The indexing head of a measuring arm hangs from this piece, which bolts to the arm's 60 × 70 mm front face by four M5 threads at ±25 mm across and ±27 mm up from the arm's axis. The head is 62 mm in diameter and its upright axis stands 94 mm ahead of that face; its shank, 16 mm in diameter and 60 mm long, enters from below up to a shoulder 35 mm under the arm's axis and has a notch in front, 12 mm high and 2 mm deep, centred 5 mm above the axis. Head and probe weigh up to 1 kg, must return to the same angle after each change, may not drop when half released, and are changed by hand without tools; make 20 a year.

Seen from above, the mount is a T: a 12 mm flange on the arm's face and a stem 30 mm wide that carries the shank. It is as tall as the arm, 70 mm, so the reamed 16 mm bore guides the whole 60 mm of shank.

The head's weight gives only 10 N × 94 mm = 0.94 N·m. The bore sets the stem's width, with 7 mm of wall on each side. The stem runs 22 mm past the bore's axis to make room for an M6 thread from the front.

That thread takes a hand lever whose tip enters the notch. The tip clocks the head and still catches it when the lever is half undone.

The corner radii behind the stem are 5.5 mm, which just clears the M5 screw heads.

6061-T6 keeps weight off the arm's end. The mount is milled half from each side.

The model, in build123d:

```python
"""Head mount."""

from collections import namedtuple
from build123d import *

Frame = namedtuple("Frame", "a b u v u_level v_level bolt dowel")  # a and b are half the arm's width and height; the mount uses no others
Y_FRAME = Frame(30, 35, 76, 100, 30, 14, (22, 89), (0, 89))
ARM_ENDS = (-1275, 535)
END_L = 72
HEAD_Y, MOUNT_W, MOUNT_FLANGE, SHANK_D = 701, 30, 12, 16
SHANK_NOTCH_Z = 5
Y = Vector(0, 1, 0)
Z = Vector(0, 0, 1)
PITCH = {2: 0.4, 3: 0.5, 4: 0.7, 5: 0.8, 6: 1, 8: 1.25, 10: 1.5, 12: 1.75, 16: 2}
CLEAR = {3: 3.4, 4: 4.5, 5: 5.5, 6: 6.6, 8: 9, 10: 11, 12: 13.5}
POINT = 0.3  # height of a drill's point over its diameter
LEAD_IN = 0.5
Bore = namedtuple("Bore", "at way d depth kind through screw counterbore sink pitch", defaults=(None, None, None, None))


def clearance(points, way, screw, depth, counterbore=None, sink=None):
    return [Bore(Vector(p), way, CLEAR[screw], depth, "drill", True, screw, counterbore, sink) for p in points]


def tapped(points, way, d, depth, through=False, pitch=None):
    return [Bore(Vector(p), way, d, depth, "tap", through, pitch=pitch or PITCH[d]) for p in points]


def reamed(points, way, d, depth, through=True):
    return [Bore(Vector(p), way, d, depth, "ream", through, sink=d + 2 * LEAD_IN) for p in points]


def core_size(hole):
    """Diameter and depth of what is drilled before the tap or reamer."""
    if hole.kind == "tap":
        return round(hole.d - hole.pitch + 0.001, 1), hole.depth + (0 if hole.through else 3 * hole.pitch)
    if hole.kind == "ream":
        return hole.d - (0.2 if hole.d < 13 else 0.5), hole.depth + (0 if hole.through else 1)
    return hole.d, hole.depth


def drill(holes):
    """Cuts a table of holes into the piece that is being built."""
    cutters = []
    for hole in holes:
        (core, deep), r = core_size(hole), hole.d / 2
        line = [(0, -0.5), (r, -0.5)]
        if hole.counterbore:
            line = [(0, -0.5), (hole.counterbore[0] / 2, -0.5), (hole.counterbore[0] / 2, hole.counterbore[1]), (r, hole.counterbore[1])]
        elif hole.sink:
            line = [(0, -0.5), (hole.sink / 2 + 0.5, -0.5), (r, hole.sink / 2 - r)]
        if hole.through:
            line += [(r, hole.depth + 0.5), (0, hole.depth + 0.5)]
        else:
            steps = {"drill": [(r, deep)], "ream": [(r, deep), (core / 2, deep)], "tap": [(r, hole.depth), (core / 2, hole.depth), (core / 2, deep)]}
            line += [*steps[hole.kind], (0, deep + POINT * core)]
        section = Face(Wire.make_polygon([(x, 0, z) for x, z in line]))
        cutters.append(Solid.revolve(section, 360, Axis.Z).moved(Plane(hole.at, z_dir=hole.way).location))
    add(cutters, mode=Mode.SUBTRACT)


def corners(x, y, z=0):
    return [(i * x, j * y, z) for i in (-1, 1) for j in (-1, 1)]


def outline(points, r=0, plane=Plane.XY):
    """A polygon with rounded corners; a third number is that corner's own radius."""
    with BuildSketch(plane) as shape:
        Polygon(*[p[:2] for p in points], align=None)
        for point in points:
            if radius := (point[2] if len(point) > 2 else r):
                fillet(shape.vertices().sort_by_distance((*point[:2], 0))[0], radius)
    return shape.sketch


def prism(sketch, way, mode=Mode.ADD, taper=0):
    extrude(sketch, amount=way.length, dir=way.normalized(), taper=taper, mode=mode)


SHANK_Y = HEAD_Y - ARM_ENDS[1] - END_L
MOUNT_SCREWS = clearance([(x, MOUNT_FLANGE, z) for x, z, _ in corners(25, 27)], -Y, 5, MOUNT_FLANGE)
MOUNT_END = 22
SHANK_SCREW = tapped([(0, SHANK_Y + MOUNT_END, SHANK_NOTCH_Z)], -Y, 6, MOUNT_END - SHANK_D / 2 + 1, True)
SHANK_BORE = reamed([(0, SHANK_Y, -Y_FRAME.b)], Z, SHANK_D, 2 * Y_FRAME.b)

half = [(Y_FRAME.a, 0), (Y_FRAME.a, MOUNT_FLANGE), (MOUNT_W / 2, MOUNT_FLANGE, 5.5), (MOUNT_W / 2, SHANK_Y + MOUNT_END, 10)]
with BuildPart() as mount:
    prism(outline(half + [(-p[0], *p[1:]) for p in half[::-1]], 0, Plane.XY.offset(-Y_FRAME.b)), Z * 2 * Y_FRAME.b)
    drill(SHANK_BORE + MOUNT_SCREWS)
    drill(SHANK_SCREW)

result = mount.part
```
